Our classroom robot carries an ultrasonic range finder upright at its nose, and this part joins its circuit board to the front deck.

The datum is the deck's top face at its front row of holes. The deck is 2 mm aluminium with 4.2 mm holes 8 mm apart, and its front edge lies 3.9 mm ahead of that row. The board's mounting tab is 24 mm wide and has three 4.2 mm holes, 8 mm apart, in a row 24 mm above the datum. The board's front face must stand 22 mm ahead of the datum, with the part in front of it. The transducers begin higher up, 36 mm above the datum, and need a free view forward.

A knock from the front puts 10 N on the board, at worst on its top edge, 56 mm above the deck. Pupils may want to mount other sensors on the same 8 mm grid. We need 1,000 a year.

Two flat faces at right angles, one on the deck and one against the board, make this a piece of angle. At 1,000 a year it is sawn from stock 30 x 30 x 2 mm angle in 6063-T6, with the legs cut down to 28 mm, then drilled and anodised. No bending tool is needed.

It is 24 mm wide, like the board's tab. The upright ends 28 mm above the deck, below the transducers. Each leg has nine 4.2 mm holes on the 8 mm grid, so the third row fits both the deck's front row and the board, and the others are free for pupils' sensors.

The knock bends the foot where it is fixed. Three holes leave 11.4 mm of width there, so the stress is 10 x 55 / 7.6 = 72 MPa, well below yield. The foot reaches 4 mm behind its fixing holes, and the bracket levers on that edge: 10 x 56 / 4 = 140 N, or 70 N on each of two fixings. The free corners are rounded to 1.5 mm.

The part in CadQuery (millimetres):

```python
"""Sensor bracket. Along x; the outer corner lies on the axis, the foot points to +y, the robot's rear. The brief's datum is at y = 24, z = 0."""

import cadquery as cq

GRID = 8
HOLE = 4.2  # clearance for M4
ANGLE_W, ANGLE_LEG, ANGLE_T, ANGLE_R = 24, 28, 2, 1.5
PITCH = 2.54


def row(count, pitch=PITCH):
    """Places at even steps, about zero."""
    return [(k - (count - 1) / 2) * pitch for k in range(count)]


BRACKET_HOLES = [(x, k * GRID) for k in (1, 2, 3) for x in row(3, GRID)]

bracket = (
    cq.Workplane("YZ")
    .polyline([
        (0, 0),
        (ANGLE_LEG, 0),
        (ANGLE_LEG, ANGLE_T),
        (ANGLE_T, ANGLE_T),
        (ANGLE_T, ANGLE_LEG),
        (0, ANGLE_LEG),
    ])
    .close()
    .extrude(ANGLE_W / 2, both=True)
    .edges("(|Z and >Y) or (|Y and >Z)")
    .fillet(ANGLE_R)
)
for leg in ("XY", "XZ"):
    holes = cq.Workplane(leg).pushPoints(BRACKET_HOLES).circle(HOLE / 2).extrude(ANGLE_T, both=True)
    bracket = bracket.cut(holes)

result = bracket
```
